The heated lid of a laboratory instrument turns on a 6 mm rod, and this piece carries the rod 22 mm above the housing's flat seat. From the middle of the rod's axis, the lid frame's steel tails lie at x ±91 to 93; swung open by 93 degrees, each must meet a stop 3 mm ahead of the axis, from 8 mm below it downward. Two torsion springs 10.2 mm across lie within x ±29, with legs that push backward 5.1 mm behind the axis, down to 16 mm below it. At x 66 to 71.5 disc springs press the piece outward with 255 N against a 0.5 mm washer on the tail, to brake the lid. A cable bundle passes down through the seat 5.5 mm ahead of the axis. The shut lid pulls up with 21 N, and 4,000 are made a year.

Bearings, stops and spring seat all have to keep their places beside a warm lid under a steady 255 N, which suits glass-filled PBT, injection moulded in one piece.

Four knuckles stand on a strip of 212 x 26 x 2.5 mm. The outer pair runs from x 71.5 to 90.5, so one of them fits between the disc springs and the tail's washer and takes the brake force endwise. The inner pair starts at 30.5 and leaves the middle to the torsion springs. All are cored from below to 2.5 mm walls, and side pins form the 6.2 mm bore.

A 64 mm bar behind the axis bears the springs' legs. Two buttresses beside the outer knuckles stop the tails; they work about 11 mm from the axis, so a hard shove on the open lid loads them heavily and needs a test.

Four bosses at x ±101 take screws from under the seat, and a 13 mm hole passes the cable.

The part in CadQuery (millimetres):

```python
"""Hinge block. Four hollow knuckles on a strip that is screwed to the housing's seat.

The rod's axis runs along x at y 106.5, z 212; y points backward, and the seat is at z 190.
"""

import math
import cadquery as cq

THIN = 2.5
ROOT_R = 0.6
PILOT = 2.4
SEAT_Z = 190
HINGE = (106.5, 212)
ROD_D = 6
FRAME_X = 93
KNUCKLES, HINGE_BASE = ((30.5, 55.5), (71.5, 90.5)), (212, 26)
HINGE_SCREWS = [(x, y) for x in (-101, 101) for y in (96.5, 111.5)]
CABLE_HOLE, CABLE_D = (0, 101), 13
COIL_R = 4.3
COIL_WIRE = 1.6
COIL_LEGS = (16, 34)


def tan(degrees):
    return math.tan(math.radians(degrees))


def pad(at, size, radius, z0, z1, angle=1, true_at=None):
    """A rounded block from z0 to z1 that narrows toward z1; it has the given size at z0, or at true_at."""
    grow = 0 if true_at is None else (true_at - z0) * tan(angle)
    outline = cq.Sketch().rect(size[0] + 2 * grow, size[1] + 2 * grow).vertices().fillet(radius + grow)
    return cq.Workplane("XY", origin=(*at, z0)).placeSketch(outline).extrude(z1 - z0, taper=angle)


def knuckle(x0, x1, inset):
    y, z = HINGE
    r = 6.5 - inset

    def spot(degrees, down=0):
        """A point on the top arc, or that far down the tangent from it."""
        c, s = math.cos(math.radians(degrees)), math.sin(math.radians(degrees))
        return (y + r * c - down * s, z + r * s + down * c)

    side = (
        cq.Workplane("YZ")
        .moveTo(*spot(5))
        .threePointArc(spot(85), spot(165))
        .lineTo(*spot(165, 24.5 + inset))
        .lineTo(*spot(5, -(22.5 + inset)))
        .close()
        .extrude(170, both=True)
    )
    z0 = SEAT_Z - inset
    grow = (z - 4.6 - z0) * tan(1)
    width = (
        cq.Workplane("XY", origin=((x0 + x1) / 2, y, z0))
        .rect(x1 - x0 - 2 * inset + 2 * grow, 40 + 2 * grow)
        .extrude(z + 10 - z0, taper=1)
    )
    return side.intersect(width)


def knuckles(inset):
    return [knuckle(*sorted((s * a, s * b)), inset) for a, b in KNUCKLES for s in (-1, 1)]


block = pad((0, HINGE[0] - 3.5), HINGE_BASE, 3, SEAT_Z, SEAT_Z + THIN)
for solid in knuckles(0):
    block = block.union(solid)

# the knuckles' roots
top = SEAT_Z + THIN
block = block.edges(cq.selectors.BoxSelector((-100, 92, top - 0.1), (100, 115.5, top + 0.1))).fillet(ROOT_R)

# bears the springs' legs
block = block.union(
    pad((0, HINGE[0] + COIL_R + COIL_WIRE / 2 + 1.2), (64, 2.4), 0.5, SEAT_Z + 1, HINGE[1] - 11, 1, HINGE[1] - COIL_LEGS[0])
)

# buttresses that the frame's tails stop against
for side in (-1, 1):
    block = block.union(
        pad((side * (FRAME_X - 1.3), HINGE[0] - 5.5), (3.6, 5), 0.3, SEAT_Z + 1, HINGE[1] - 8, 1, HINGE[1])
    )

# screw bosses
block = block.union(
    cq.Workplane("XY", origin=(0, 0, SEAT_Z + 1))
    .pushPoints(HINGE_SCREWS)
    .circle(7 / 2 + 7 * tan(1))
    .extrude(7, taper=1)
)

# tie the bosses to the knuckles
for x, y in HINGE_SCREWS:
    block = block.union(
        pad((math.copysign(FRAME_X + 2, x), y + 0.8 * (y < HINGE[0])), (12, 2.5), 0.3, SEAT_Z + 1, SEAT_Z + 7)
    )

# hollows, rounded along both ends but open at the seat
for hollow in knuckles(THIN):
    block = block.cut(hollow.edges("not(|X or |Y)").fillet(THIN / 2))

# screw pilots, cable hole and hinge rod
seat = cq.Workplane("XY", origin=(0, 0, SEAT_Z))
block = block.cut(seat.pushPoints(HINGE_SCREWS).circle(PILOT / 2).extrude(9))
block = block.cut(seat.pushPoints([CABLE_HOLE]).circle(CABLE_D / 2).extrude(5))
block = block.cut(cq.Workplane("YZ").moveTo(*HINGE).circle(ROD_D / 2 + 0.1).extrude(100, both=True))

result = block
```
